In an arm-support strut, a spring-loaded piston turns the arm's hinge through this part.

Positions are from the hinge axis, with the strut upright:
- The piston's pin moves on a line 14 mm inward of the hinge. The crank pin circles at 22 mm, from 98° below outward to 60° above it. The pins are 159 mm apart.
- Both pins are 6 mm, in lined bushes 8 mm outside and 6 mm long.
- The part runs in slits at least 6.4 mm wide.
- The piston's tube has a 21 mm bore and 1.5 mm wall, and ends 78 mm below the hinge. A notch in its outer side goes down 26 mm.
- A coil spring, 15.3 mm inside, stands round the part from 5 to 36 mm above the piston's pin.
- The piston pushes with up to 440 N. At the lowest position, a fixed seat of 7 mm radius round the crank pin stops the part with 1.5 kN.
- 600 a year.

A straight bar won't do. With the crank pin some 45° below outward, it would hit the tube below the notch, which would have to be some 60 mm deep, and it would foul the coil spring. I bow the bar 8 mm inward, which clears both.

The bow costs bending: 440 N × 8 mm is 3.5 Nm. On a section 7 mm wide and 6 mm thick that makes about 72 MPa, plus 10 MPa of direct load. 7075 carries this easily. Buckling sideways would take about 3.5 kN.

The 6 mm thickness suits the slits and the bushes. Each eye is 14 mm across, which leaves 3 mm round the bush seat. The crank eye's rim is also the lower stop and fits the 7 mm seat, so it is milled in the same set-up as the bores. Fillets of 6 mm lead the bar into the eyes, and hard anodising protects the stop face.

The model, in build123d:

```python
"""Push link."""

from build123d import *

EDGE = 0.3  # broken edge
BUSH_OD = 8
LINK_L, LINK_BOW, LINK_W, LINK_T, LINK_EYE, LINK_BLEND = 159, 8, 7, 6, 14, 6


def bore(d, z0, z1, lead=EDGE, mouths=(0, 1)):
    """What a hole from z0 up to z1 takes away, with a lead-in at its open ends."""
    r, low, high = d / 2, lead * (0 in mouths), lead * (1 in mouths)
    corners = [(0, z0), (r + low, z0), (r, z0 + low), (r, z1 - high), (r + high, z1), (0, z1)]
    with BuildPart() as part:
        with BuildSketch(Plane.XZ):
            Polygon(*dict.fromkeys(corners), align=None)
        revolve(axis=Axis.Z)
    return part.part


def link_outline():
    """Bowed inward, so that it needs only a short notch in the tube. The crank eye is at the origin."""
    with BuildSketch() as sketch:
        with BuildLine(mode=Mode.PRIVATE):
            spine = ThreePointArc((0, 0), (-LINK_BOW, -LINK_L / 2), (0, -LINK_L))
        SlotArc(spine, LINK_W)
        with Locations((0, 0), (0, -LINK_L)):
            Circle(LINK_EYE / 2)
        fillet([v for v in sketch.vertices() if -LINK_L + 1 < v.Y < -1], LINK_BLEND)
    return sketch.sketch


with BuildPart() as part:
    extrude(link_outline(), LINK_T)
    with Locations((0, 0), (0, -LINK_L)):
        add(bore(BUSH_OD, 0, LINK_T, mouths=(1,)), mode=Mode.SUBTRACT)

result = part.part
```
